Design the half-housing that carries the small gears of a robot car's differential and closes against its crown wheel. Datum: the gears' common centre, with z along the axle toward this half's bearing.

1. Crown wheel: flat seat at z = -5.5 in a 20.1 mm recess, round a 12.95 mm spigot that reaches 0.8 mm into this half; four 2.2 mm screw holes on a 16.6 mm circle.
2. Two planet gears turn on a 2 mm hardened pin, 18 mm long, across the centre. Their flat backs, 3.4 mm across, stand 6.2 mm from the centre.
3. Output gear: back face at z = 4.6, then a 6.4 mm hub to z = 7.0.
4. Output stem: 3.95 mm diameter, leaving along z. Grease must stay in.
5. Bearing: 8 x 12 x 3.5 mm, its inner ring starting at z = 8.2 behind 0.2 mm of shims.
6. The gearbox leaves 21.2 mm diameter up to z = 9.
7. Torque 0.51 N·m peak at 371 rpm.
8. 200 a year.

All the fits but one share the axle's axis, so this is a lathe part. I turn it from 6061-T6: hub and journal first, then the hollow from the other end.

A 20 mm outside enters the crown wheel's recess with 0.1 mm of play. The edges of the planet gears' backs reach a radius of 6.43 mm, so a 13 mm bore just clears them and leaves a wall of 3.5 mm. The crown wheel's spigot has only 0.05 mm of play in this bore, which centres the two. That wall takes four M2 threads, 5 mm deep, with 0.7 mm of metal left outside them. The cross pin presses into a 1.98 mm hole. At 0.51 N·m each end of the pin pushes with about 33 N, or some 7 MPa on the aluminium.

The bore steps down to 6.5 mm for the output gear's hub, then to a groove of 5.7 x 1.3 mm. An O-ring with a 1 mm cord is squeezed there by an eighth and keeps the grease in. An 8 mm journal with its shoulder at z = 8 carries shims and bearing.

The model, in FreeCAD:

```python
"""Differential cup."""

import FreeCAD as App
import Part
from FreeCAD import Vector
from math import cos, radians, sin

PRESS = 0.02
DIFF_BEARING = (8, 12, 3.5)
SHAFT_D = 4
CUP_D, CUP_BORE, CUP_FLOOR, CUP_FACE, CUP_BACK = 20, 13, 4.7, -5.5, 7.8
DIFF_SHOULDER, DIFF_PCD, DIFF_PIN_D = 8, 16.6, 2
SHIM_T = 0.2  # two shims of 0.1 at each gearbox bearing set the bevel gears' mesh
DIFF_SEAT = DIFF_SHOULDER + SHIM_T
DIFF_END = DIFF_SEAT + DIFF_BEARING[2]
SEAL_D, SEAL_W = 5.7, 1.3  # groove for an O-ring 4 x 1
SIDE_HUB, SEAL_Z = 6.5, 7.1  # bore for the side gear's hub, and its floor, where the seal begins
X, Z = Vector(1, 0, 0), Vector(0, 0, 1)


def bore(axis, centres, d, start, end):
    return [Part.makeCylinder(d / 2, end - start, Vector(*c) + axis * start, axis) for c in centres]


def turned(profile):
    """Revolves a closed (diameter, z) outline about Z."""
    points = [Vector(d / 2, 0, z) for d, z in profile]
    section = Part.Face(Part.makePolygon(points + points[:1]))
    return Part.makeSolid(section.revolve(Vector(0, 0, 0), Z, 360))


def span(half):
    return (-half, half)


def polar(radius, angle):
    return (radius * cos(radians(angle)), radius * sin(radians(angle)))


DIFF_SCREWS = [polar(DIFF_PCD / 2, 45 + 90 * k) for k in range(4)]
DIFF_TAP = 5
DIFF_HUB = [(9.2, CUP_BACK), (9.2, DIFF_SHOULDER), (DIFF_BEARING[0], DIFF_SHOULDER), (DIFF_BEARING[0], DIFF_END - 0.3), (DIFF_BEARING[0] - 0.6, DIFF_END)]
CUP_OUTSIDE = [(CUP_D, CUP_FACE), (CUP_D, CUP_BACK - 0.5), (CUP_D - 1, CUP_BACK), *DIFF_HUB]
CUP_INSIDE = [(SHAFT_D, DIFF_END), (SHAFT_D, SEAL_Z + SEAL_W), (SEAL_D, SEAL_Z + SEAL_W), (SEAL_D, SEAL_Z), (SIDE_HUB, SEAL_Z), (SIDE_HUB, CUP_FLOOR), (CUP_BORE, CUP_FLOOR), (CUP_BORE, CUP_FACE + 0.3), (CUP_BORE + 0.6, CUP_FACE)]

cup = turned(CUP_OUTSIDE + CUP_INSIDE)
cup = cup.cut(bore(X, [(0, 0)], DIFF_PIN_D - PRESS, *span(CUP_D)))
cup = cup.cut(bore(Z, DIFF_SCREWS, 2, CUP_FACE, CUP_FACE + DIFF_TAP))
cup = cup.cut(bore(Z, DIFF_SCREWS, 1.6, CUP_FACE, CUP_FACE + DIFF_TAP + 1.5))

result = cup
Part.show(result)
```
